A pool cleaner's wheel runs on a ball bearing that slides on to a hollow, fixed axle. This part keeps it there. Depths run inward from the bearing's outer face.
- Axle bore 8.2 mm, with two flats 5 mm apart and a conical mouth. Draft narrows bore and flats by 0.25 mm at the windows. On the two round sides are windows from 12 to 16.6 mm depth.
- The bearing's inner ring stands still and is 20.2 mm across; its outer ring turns with the wheel.
- The wheel's opening round the bearing is 31.6 mm across, widening to 32 mm at 4.8 mm outside. A notch in its edge, 8 mm wide and sloping down to 2.9 mm outside, lets a screwdriver in.
- Holds when the 2 kg machine hangs by one wheel, about 20 N.
- Pushed in by hand, the right way round only; pried out with a screwdriver, and used again.
- Must not rub on the turning wheel.
- Pool water and sun. Yearly need: 80,000.

Two prongs reach into the axle and snap into its windows. They are 4.4 mm wide, so the flats let them in only with their barbs toward the windows.

Each barb stands 0.63 mm proud of the bore at the windows. A prong is 2.15 mm thick and bends over about 13 mm, so going in strains it by 1.5 × 2.15 × 0.63 / 13² = 1.2%, which acetal takes repeatedly. A 3.2 mm gap between the prongs gives them room. The barbs' backs lean 16°, so a firm pull releases them. I estimate some 70 N, still to be tested, against the 20 N needed.

Two feet press on the bearing's inner ring only, inside a diameter of 19.2 mm, so the clip stands still with the axle. The cap is 30.4 mm across. It covers the bearing and, when centred, leaves at least 0.6 mm all round to the wheel, more than the prongs' 0.35 mm of play in the bore. Parting the mould through both prongs frees barbs and feet without side cores.

The model, in build123d:

```python
"""Wheel clip. X runs outward along the axle from the machine's middle; the bearing's outer face is at x = 144.5."""

from math import hypot
from build123d import *

CUT = Mode.SUBTRACT
CROWN_X = 149.3
CLIP_R = 15.2
BEARING_W = 24
BEARING_X = 120.5
BALL_TRACK = 11
STUB_BORE = 8
PRONG = 4.4  # the width of the clip's prongs, which flats in the stub axle's bore turn toward its windows
CATCH_X = 132.5


def outline(corners):
    """A face through corners (u, v) or (u, v, fillet radius)."""
    area = sum(a[0] * b[1] - b[0] * a[1] for a, b in zip(corners, [*corners[1:], corners[0]]))
    face = Face(Wire.make_polygon([c[:2] for c in (corners if area > 0 else corners[::-1])]))
    for u, v, *r in corners:
        if r:
            face = face.fillet_2d(r[0], [min(face.vertices(), key=lambda p: hypot(p.X - u, p.Y - v))])
    return face


def oblong(u0, u1, v0, v1, r=0):
    return outline([(u, v, r) if r else (u, v) for u, v in ((u0, v0), (u1, v0), (u1, v1), (u0, v1))])


def prism(section, axis, start, end, draft=0):
    """The section, drawn in (y, z), (z, x) or (x, y), extruded along that axis; a positive draft narrows it toward the end."""
    plane = {"X": Plane.YZ, "Y": Plane.ZX, "Z": Plane.XY}[axis].offset(start)
    way = plane.z_dir * (1 if end > start else -1)
    solid = Solid.extrude(plane * section.face(), way * abs(end - start))
    if draft:
        sides = [f for f in solid.faces() if abs(f.normal_at().dot(way)) < 0.5]
        solid = solid.draft(sides, Plane(plane.origin, z_dir=way), draft)
    return solid


def pad(section, axis, start, end, draft=0, mode=Mode.ADD):
    add(prism(section, axis, start, end, draft), mode=mode)


def revolved(profile, axis="X", at=(0, 0)):
    """A profile of (radius, place along the axis) turned about X or Z."""
    if axis == "Z":
        return Pos(*at) * Solid.revolve(Plane.XZ * outline(profile), 360, Axis.Z)
    return Pos(0, *at) * Solid.revolve(Plane.XZ * outline([(t, r, *f) for r, t, *f in profile]), 360, Axis.X)


def turn(profile, axis="X", at=(0, 0), mode=Mode.ADD):
    add(revolved(profile, axis, at), mode=mode)


under, r = BEARING_X + BEARING_W, STUB_BORE / 2 - 0.25
with BuildPart() as clip:
    # The barbs' backs lean 16 degrees, so that the clip holds some 70 N and can be pried out
    turn([(0, CATCH_X - 4.2), (r - 0.6, CATCH_X - 4.2), (r + 0.85, CATCH_X - 1), (r + 0.85, CATCH_X - 0.3), (r, CATCH_X - 0.05), (r, under),
          (BALL_TRACK - 1.4, under), (BALL_TRACK - 1.2, CROWN_X - 2.6), (CLIP_R, CROWN_X - 2.1), (CLIP_R, CROWN_X - 0.4, 0.6), (0, CROWN_X + 0.2)])
    for s in (-1, 1):  # two prongs, each with a foot on the bearing's inner ring
        pad(oblong(-BALL_TRACK, BALL_TRACK, *sorted((s * PRONG / 2, s * BALL_TRACK))), "X", CATCH_X - 5, CROWN_X - 2.6, 0, CUT)
    pad(oblong(-1.6, 1.6, -9, 9), "X", CATCH_X - 5, CROWN_X - 2.6, 0, CUT)

result = clip.part
```
